Four of these carry a 25 kg spraying drone on two skids. Each leans inward by 16°. Measured up the leg from the skid's axis, the skid's fitting takes the lower end from 11 mm on, in a 14.2 mm bore. Two fittings with 14 mm bores slide over the leg: one for a fore-and-aft rail at 160.2 mm, one for a cross tube at 188.3 mm. A 3 mm spring pin sets the height of each. The rail's pin lies in the plane of the lean, the cross tube's pin fore and aft. From 208 mm a socket of 14.1 mm bore takes the upper end, 55 mm deep, with an M3 bolt 8 mm inside its mouth, in the plane of the lean. In a 3 g landing on two legs, each takes 370 N upward. We need 600 a year.

The bores fix the outside at 14 mm, which leaves the wall and the alloy. Leaning 16°, the leg is bent by 370 x sin 16° = 102 N. The moment peaks at the socket's mouth, at 102 x 0.208 = 21.2 N m, and is still about 18 N m at the bolt's hole. That is the worst section, because the hole pierces the most stressed sides of the tube. A 1 mm wall leaves 83 mm³ there, which gives about 220 MPa. 6061-T6 yields near 240 MPa and would leave little for the peak at the hole's edge, so I take 7075-T6, which yields at about 500.

The cross tube's pin hole runs fore and aft, near the neutral axis, and costs little strength.

The leg is stock tube sawn to 252 mm, which fills the socket to its bottom. The holes lie 149.2, 177.3 and 205 mm from the lower end: 3 mm for both pins and 3.4 mm for the bolt.

The model, in FreeCAD:

```python
"""Leg. z = 0 is its lower end, 11 mm up the leg from the skid's axis; y lies in the plane of the lean, x fore and aft."""

import math
import FreeCAD as App
import Part
from FreeCAD import Vector

ARM_Z = 335  # the arms' axes above the floor
PLATE_T = 2
PLATE_GAP = 40
FLOOR_Z = ARM_Z - PLATE_GAP / 2  # top of the lower plate
BELLY_Z = FLOOR_Z - PLATE_T
CLEAR = {3: 3.4, 4: 4.5, 6: 6.4}
TUBE_WALL = 1
SKID_Z = 15
LEG_D = 14
SPLAY = 16
RAIL_Z, CROSS_Z = 169, 196
SOCKET_STEPS = [(32, 17), (23, 48), (20, 102)]  # diameter, and how far down it reaches
SOCKET_L = SOCKET_STEPS[-1][1]
SOCKET_DEPTH = 55
SOCKET_BOLT = 8
TEE_SEAT = 11
TEE_PIN = (3, 20)  # ISO 8752, through the run and its tube
LEG_SPAN, RAIL_SPAN, CROSS_SPAN = [(z - SKID_Z) / math.cos(math.radians(SPLAY)) for z in (BELLY_Z, RAIL_Z, CROSS_Z)]  # up the leg from the skid
LEG_L = round(LEG_SPAN - SOCKET_L + SOCKET_DEPTH - TEE_SEAT)
LEG_START = LEG_SPAN - SOCKET_L + SOCKET_DEPTH - LEG_L
LEG_HOLE = LEG_L - SOCKET_DEPTH + SOCKET_BOLT
X, Y, Z = Vector(1, 0, 0), Vector(0, 1, 0), Vector(0, 0, 1)


def cross_holes(holes, across):
    return [Part.makeCylinder(d / 2, 2 * across, Z * z - along * across, along) for d, z, along in holes]


LEG_HOLES = [(CLEAR[3], LEG_HOLE, Y), (TEE_PIN[0], CROSS_SPAN - LEG_START, X), (TEE_PIN[0], RAIL_SPAN - LEG_START, Y)]  # size, height, direction


def tube(d, length):
    return Part.makeCylinder(d / 2, length).cut(Part.makeCylinder(d / 2 - TUBE_WALL, length))


leg = tube(LEG_D, LEG_L)
for hole in cross_holes(LEG_HOLES, LEG_D):
    leg = leg.cut(hole)

result = leg
Part.show(result)
```
